- This plate shuts the end of a power strip's housing where the supply cord enters, and holds the cord.
- Measure x from the housing's end, y from its centre line, depth from its front face, in mm.
- The housing's inner channel is 50.6 wide inside, with its face's inner surface at depth 1.2. The back's inner surface is at 42.8.
- An M20 cord gland sits at y 0, depth 22, with a locknut 26 across flats inside.
- M3 screws come in through both housing sides at x 12, depth 20, and down through the face at x 68, y ±19. All four must find a thread here, and they earth the plate.
- A terminal block hangs below the face on M3 screws that pass at x 52, y ±7.
- A breaker occupies the space from x 80 on.
- The cord may be pulled outward with 100 N.
- 20,000 a year.

The threads lie in three planes, so I fold one piece of 1.2 mm steel: an end wall, two side ears 20 mm long, and a lip that runs 75 mm under the face. The lip reaches past the screws at 68 mm and stops 5 mm short of the breaker. A press die makes the part, and it is powder coated with its threads masked, so that the screws meet bare steel and earth it.

All four screw points have collars drawn and tapped M3, with 2.4 mm of thread. A 100 N tug at depth 22 acts almost in line with the two side screws at depth 20, so they take nearly all of it, about 50 N each. The lip also has two 3.8 mm holes, so the block's screws pass freely and clamp it up against the lip.

The ears stand 50.0 mm across, 0.3 mm a side inside the channel. They start 0.4 mm off the back, so the back never bears on them. A 1.5 mm relief parts the ears from the strip that folds into the lip. The gland's hole is 20.5 mm.

The model, in OpenSCAD:

```openscad
// Cord end plate. z = 0 is the housing's front face, and depth runs toward -z.

$fn = 96;
eps = 0.01;

WIDTH = 56;
DEPTH = 44;
T = 1.2;  // steel sheet, also its inside bend radius
COAT_GAP = 0.3;  // between nested walls: 0.12 for the powder, the rest for the brake; the screws spring it shut
PLAY = 0.4;  // at edges that must not bear
INNER_Y = WIDTH / 2 - T - COAT_GAP - T / 2;
M3 = 3;
M3_LOOSE = 3.8;  // for screws whose place lies across a bend
COLLAR_H = 1.2;  // drawn and tapped
END_SCREW = [12, -20];
CORD_SCREWS = [[68, -19], [68, 19]];  // hold the lip to the housing's face
BLOCK_X = 48;
BLOCK_POLE = 7;
BLOCK_INSERT_X = 4;
BLOCK_SCREWS = [for (y = [-BLOCK_POLE, BLOCK_POLE]) [BLOCK_X + BLOCK_INSERT_X, y]];
EAR_Y = INNER_Y - T - COAT_GAP;
EAR_L = 20;
CORD_LIP = 75;
EAR_Z = [T + PLAY - DEPTH, -12];
HEAD_Z = -10.5;  // a bend relief lies between the ears and the wider head
PLATE_W = 2 * EAR_Y - 3 * T;
HEAD_W = 2 * INNER_Y - 3 * T;
GLAND_Z = -DEPTH / 2;
GLAND_HOLE = 20.5;

// Points of a quarter-turn bend from angle a to angle b.
function arc(c, r, a, b) =
    let (n = ceil($fn / 4))
    [for (i = [0 : n]) let (t = a + (b - a) * i / n) c + r * [cos(t), sin(t)]];

// Collars drawn inward; each place lies on the sheet's outer face, and turn points z inward.
module tapped_collars(places, turn, d = M3) {
    difference() {
        union() {
            children();
            for (place = places)
                translate(place) rotate(turn) translate([0, 0, T / 2])
                    cylinder(h = T / 2 + COLLAR_H, d = d + T);
        }
        for (place = places)
            translate(place) rotate(turn) translate([0, 0, -eps])
                cylinder(h = T + COLLAR_H + 2 * eps, d = d);
    }
}

module ears() {
    y = EAR_Y + T / 2;
    bend = [2 * T, y - 2 * T];
    other_bend = [2 * T, -y + 2 * T];
    translate([0, 0, EAR_Z[0]])
        linear_extrude(EAR_Z[1] - EAR_Z[0])
            polygon(concat(
                [[EAR_L, y]],
                arc(bend, 2 * T, 90, 180),
                arc(other_bend, 2 * T, 180, 270),
                [[EAR_L, -y], [EAR_L, -y + T]],
                arc(other_bend, T, 270, 180),
                arc(bend, T, 180, 90),
                [[EAR_L, y - T]]
            ));
}

module neck() {
    translate([0, -PLATE_W / 2, EAR_Z[1] - eps])
        cube([T, PLATE_W, HEAD_Z - EAR_Z[1] + 2 * eps]);
}

module head(lip) {
    bend = [2 * T, -3 * T];
    rotate([90, 0, 0])
        linear_extrude(HEAD_W, center = true)
            polygon(concat(
                [[0, HEAD_Z]],
                arc(bend, 2 * T, 180, 90),
                [[lip, -T], [lip, -2 * T]],
                arc(bend, T, 90, 180),
                [[T, HEAD_Z]]
            ));
}

// Two ears take the end screws; a lip is screwed to the face.
module end_plate(lip, screws) {
    x = END_SCREW[0];
    z = END_SCREW[1];
    tapped_collars([for (p = screws) [p[0], p[1], -T]], [180, 0, 0])
        tapped_collars([[x, EAR_Y + T / 2, z]], [90, 0, 0])
            tapped_collars([[x, -EAR_Y - T / 2, z]], [-90, 0, 0]) {
                ears();
                neck();
                head(lip);
            }
}

module gland_hole() {
    translate([-eps, 0, GLAND_Z])
        rotate([0, 90, 0])
            cylinder(h = T + 2 * eps, d = GLAND_HOLE);
}

module block_holes() {
    for (p = BLOCK_SCREWS)
        translate([p[0], p[1], -2 * T - eps])
            cylinder(h = T + 2 * eps, d = M3_LOOSE);
}

difference() {
    end_plate(CORD_LIP, CORD_SCREWS);
    gland_hole();
    block_holes();
}
```
